- Turns with a hollow spindle and pushes a loose stop ring round at the end of the swivel's travel.
- Datum: the spindle's axis, at the lower sleeve's upper face.
- Spindle 60 mm in diameter. Its key is 6 mm wide, its top lies at 32.5 mm radius, and it begins 1 mm above the datum.
- The cam is clamped between a sleeve of 66 mm outside diameter and a belt pulley 6 mm above it. This stack sets the bearings' preload.
- The ring's 6 mm pin stands at 46 mm radius and reaches 5 mm above the datum. The cam must meet it with a dog 14 mm wide, centred 90° anticlockwise from the key, seen from above.
- Fixed pins at 58 mm radius, 6 mm in diameter, reach 1 mm above the datum and must be missed.
- Peak torque 18 N m, either way. Greasy and enclosed. One in each machine, 20 a year.

A flat ring with one lug does this, laser-cut from S235. I take ground plate, because the cam's 6 mm thickness is part of the stack that loads the bearings.

The lug reaches 50 mm radius. That covers the whole ring pin, which ends at 49 mm, and passes the fixed pins, which begin at 55 mm. At the pin, 18 N m / 46 mm is about 390 N.

The key is the harder-worked place. It begins 1 mm above the cam's lower face, so it carries about 580 N on a strip 5 mm long and 2.35 mm high, or 49 MPa, which mild steel bears without hardening. The ring's outside radius of 39 mm leaves 6.2 mm behind the keyway. The bore is 60.3 mm, so the cam slides on freely and the key sets its angle, but only the right way up. Upside down it slides on as well, with its dog 180° out, and the swivel then stops in the wrong places. The outline alone doesn't tell a fitter which face is which, so DOWN is laser-etched on the dog's lower face, clear of the sleeve. Its letters are 2.5 mm high, which makes the word about 11 mm long on the 14 mm dog.

CAD program (build123d, mm):

```python
"""Stop cam."""

from build123d import *

KEY_PLAY = 0.3
SLEW = (60, 78, 10)  # bearings 6812
SPINDLE_KEY = 6
SPINDLE_KEY_DEPTH = 3.5
C_STOP_R = 39
C_STOP_W = 14
C_CAM_T = 6
C_DOG_R = 46
CUT = Mode.SUBTRACT


def block(x, y, z, mode=Mode.ADD):
    """A box between two values on each axis; one number is a width about zero."""
    spans = [sorted(s) if isinstance(s, tuple) else (-s / 2, s / 2) for s in (x, y, z)]
    with Locations(tuple((a + b) / 2 for a, b in spans)):
        Box(*(b - a for a, b in spans), mode=mode)


def lugged_ring(bore, reach, thickness):
    """Its lug points along y."""
    with BuildPart() as part:
        with BuildSketch():
            Circle(C_STOP_R)
            Rectangle(C_STOP_W, reach, align=(Align.CENTER, Align.MIN))
            fillet(vertices().filter_by(lambda v: v.Y > C_STOP_R / 2), 1)
            Circle(bore / 2, mode=CUT)
        extrude(amount=thickness)
    return part.part


SPINDLE_KEY_TOP = SLEW[0] / 2 + SPINDLE_KEY - SPINDLE_KEY_DEPTH

# DOWN is laser-etched on the dog's lower face, at z = 0; seen on that face with the dog up, the keyway lies on the left
with BuildPart() as cam:
    add(lugged_ring(SLEW[0] + 0.3, C_DOG_R + 4, C_CAM_T))
    block((0, SPINDLE_KEY_TOP + KEY_PLAY), SPINDLE_KEY + 0.2, (0, C_CAM_T), CUT)

result = cam.part
```
